Two of these levers face each other in a watch hand remover and prise the hand off. Dimensions are from the point where their tips meet on the tool's axis, with the dial just below.

Links 0.8 mm thick and 3 mm wide are riveted in on 1.2 mm shanks at two pivots: one 5.9 mm up and 4.5 out, the other 22.4 up and 13.2 out. From the line joining the pivots, the lower link swings 30 to 93 degrees on the axis side. The upper link swings 37 to 118 degrees from that line's upward extension, and must be stopped there by the lever. It measures 28 mm between its pivots, and the far one stays 3.9 mm from the axis, on this lever's side.

The tip enters a 0.3 mm gap under the hand, seats on tubes of 1 to 2 mm and catches a 0.8 mm hub. The lever then turns 42 degrees outward, standing on the dial guard, and raises the hand at least 1.5 mm. One tip may take 20 N. 10,000 a year.

The tip decides the material. Its edge is 0.2 mm high, and the top rises at 5 degrees, so at rest it stays below 0.3 mm for 1.1 mm. With 20 N on the edge, bending reaches about 705 N/mm² where the blade is 0.226 mm thick. That calls for C45 hardened to 48 HRC.

The lever is cut from 4 mm plate, then drilled, slit and milled while soft. The blade is ground after hardening, right across the width, so that a hand's shank passes over it. A notch of 1.25 mm radius, 0.3 mm deep, seats on the tube.

The underside is a 20 mm arc that ends in a heel of 1.5 mm radius, about 4 mm outboard of the tip. Rocking on it raises the hand about 2.1 mm at the notch.

Slits 0.9 mm wide take the links. The upper one ends in a slanted face, on which the link lies down at full lift. Sole and heel are polished to slide on the guard.

The model, in FreeCAD:

```python
"""Jaw lever, from its lower pivot (the knuckle), not from the tip.

X runs up along the lever, which at rest leans out 27 degrees from the tool's axis, and Y points outward.
"""

import FreeCAD as App
import Part
from FreeCAD import Vector
from math import asin, atan2, cos, degrees, radians, sin, sqrt, tan

SLIT = 0.9
RIVET_HOLE = 1.25
JAW_ANGLE, JAW_T, JAW_BACK, JAW_FRONT, JAW_END_R = 27, 4, 2.4, -1.8, 3.6
JAW_ELBOW, JAW_TIP, JAW_HEEL = Vector(18.6, 0.3, 0), Vector(-7.3, -1.3, 0), Vector(-4.6, JAW_BACK, 0)
SOLE_R, HEEL_R, JAW_LIP = 20, 1.5, Vector(-1, JAW_FRONT, 0)
NOSE_H, NOSE_R = 0.4, 0.1  # the tip before it is ground, and its lower edge, where the jaws roll on each other
BLADE_EDGE, BLADE_L, BLADE_ANGLE, BLADE_ROOT_R = 0.2, 1, 5, 2  # for a hand 0.3 above the dial
ROOT_SWEEP = 50  # degrees of the blade's root, from where the hollow runs on to the lip
NOTCH_D, NOTCH_DEPTH = 2.5, 0.3  # seats on hour pipes to 2 (ETA 6497, 7750), and shuts under a hub of 0.8
GROOVE_END = 16.9  # from here the slit runs right through
JAW_SAW_D, POCKET_FLOOR, GROOVE_FLOOR = 16, 1.7, -1.3  # the slit's floor at the knuckle and along the lever
LIFT = 42
LINK_L = 28
LINK_W = 3
YOKE_PITCH = 7.8


def polar(length, angle):
    return Vector(length * cos(radians(angle)), length * sin(radians(angle)), 0)


def turned(point, angle):
    return polar(point.x, angle) + polar(point.y, angle + 90)


def ramp_angle():
    """Angle of the upper link in the jaw, when the jaws are lifted as the tips roll on each other."""
    angle, nose = JAW_ANGLE + LIFT, Vector(NOSE_R, NOSE_R, 0)
    knuckle = nose + turned(KNUCKLE - nose, LIFT)
    elbow = knuckle + turned(JAW_ELBOW, angle)
    return degrees(asin((YOKE_PITCH / 2 - elbow.y) / LINK_L)) - angle


KNUCKLE = turned(JAW_TIP, JAW_ANGLE) * -1
RAMP_ANGLE = ramp_angle()
RAMP = JAW_ELBOW + polar(LINK_W / 2, RAMP_ANGLE - 90)
RAMP_FOOT = Vector(RAMP.x + (GROOVE_FLOOR - RAMP.y) / tan(radians(RAMP_ANGLE)), GROOVE_FLOOR, 0)
RAMP_TOP = Vector(GROOVE_END, RAMP.y + (GROOVE_END - RAMP.x) * tan(radians(RAMP_ANGLE)), 0)


def plate(wire, thickness):
    """Plate with the given outline, half its thickness to each side of the XY plane."""
    face = Part.Face(wire).translated(Vector(0, 0, -thickness / 2))
    return face.extrude(Vector(0, 0, thickness))


def disc(centre, diameter, thickness, axis=Vector(0, 0, 1)):
    """Disc, half its thickness to each side of its centre."""
    return Part.makeCylinder(diameter / 2, thickness, centre - axis * (thickness / 2), axis)


def fillet_at(solid, point, radius):
    """Fillet the edge whose middle is nearest to the point."""
    edge = min(solid.Edges, key=lambda e: e.CenterOfMass.distanceToPoint(point))
    return solid.makeFillet(radius, [edge])


def jaw_blank():
    end = JAW_ELBOW.x + sqrt(JAW_END_R**2 - (JAW_BACK - JAW_ELBOW.y) ** 2)
    end_front, end_back = Vector(end, JAW_FRONT, 0), Vector(end, JAW_BACK, 0)
    across = -JAW_ANGLE - BLADE_ANGLE  # square to the blade
    edge = JAW_TIP + polar(BLADE_EDGE, -JAW_ANGLE)
    blade_end = edge + polar(BLADE_L, across + 90)
    root_centre = blade_end + polar(BLADE_ROOT_R, across)
    root_middle = root_centre - polar(BLADE_ROOT_R, across - ROOT_SWEEP / 2)
    root = root_centre - polar(BLADE_ROOT_R, across - ROOT_SWEEP)

    # the hollow leaves the root tangentially
    tangent = across + 90 - ROOT_SWEEP
    chord = JAW_LIP - root
    chord_angle = degrees(atan2(chord.y, chord.x))
    half_chord = chord.Length / 2 / cos(radians((chord_angle - tangent) / 2))
    hollow_middle = root + polar(half_chord, (chord_angle + tangent) / 2)

    # the sole bulges away from the lever
    sole = JAW_TIP - JAW_HEEL
    sole_rise = SOLE_R - sqrt(SOLE_R**2 - (sole.Length / 2) ** 2)
    sole_middle = (JAW_HEEL + JAW_TIP) * 0.5 + Vector(sole.y, -sole.x, 0) * (sole_rise / sole.Length)

    outline = [
        Part.LineSegment(JAW_TIP, edge),
        # the blade, ground right across to pass under a hand's shank
        Part.LineSegment(edge, blade_end),
        Part.Arc(blade_end, root_middle, root),
        Part.Arc(root, hollow_middle, JAW_LIP),
        Part.LineSegment(JAW_LIP, end_front),
        Part.Arc(end_front, JAW_ELBOW + Vector(JAW_END_R, 0, 0), end_back),
        Part.LineSegment(end_back, JAW_HEEL),
        Part.Arc(JAW_HEEL, sole_middle, JAW_TIP),
    ]
    blank = plate(Part.Wire([curve.toShape() for curve in outline]), JAW_T)
    blank = fillet_at(blank, JAW_HEEL, HEEL_R)
    return fillet_at(blank, JAW_TIP, NOSE_R)


beyond = JAW_ELBOW.x + 2 * JAW_END_R

# slit: the lower link's pocket, the groove, and the upper link's fork with its stop
pocket = disc(Vector(0, POCKET_FLOOR - JAW_SAW_D / 2, 0), JAW_SAW_D, SLIT)
groove = plate(
    Part.makePolygon([
        Vector(0, JAW_FRONT, 0),
        Vector(beyond, JAW_FRONT, 0),
        Vector(beyond, JAW_BACK, 0),
        Vector(GROOVE_END, JAW_BACK, 0),
        RAMP_TOP,
        RAMP_FOOT,
        Vector(0, GROOVE_FLOOR, 0),
        Vector(0, JAW_FRONT, 0),
    ]),
    SLIT,
)

notch_centre = JAW_TIP + polar(NOTCH_DEPTH - NOTCH_D / 2, 90 - JAW_ANGLE)
notch = disc(notch_centre, NOTCH_D, 2 * NOSE_H, polar(1, -JAW_ANGLE))

result = jaw_blank().cut(pocket.fuse(groove).removeSplitter()).cut(notch)
for pivot in (Vector(0, 0, 0), JAW_ELBOW):
    result = result.cut(disc(pivot, RIVET_HOLE, 2 * JAW_T))
result = result.removeSplitter()

Part.show(result)
```
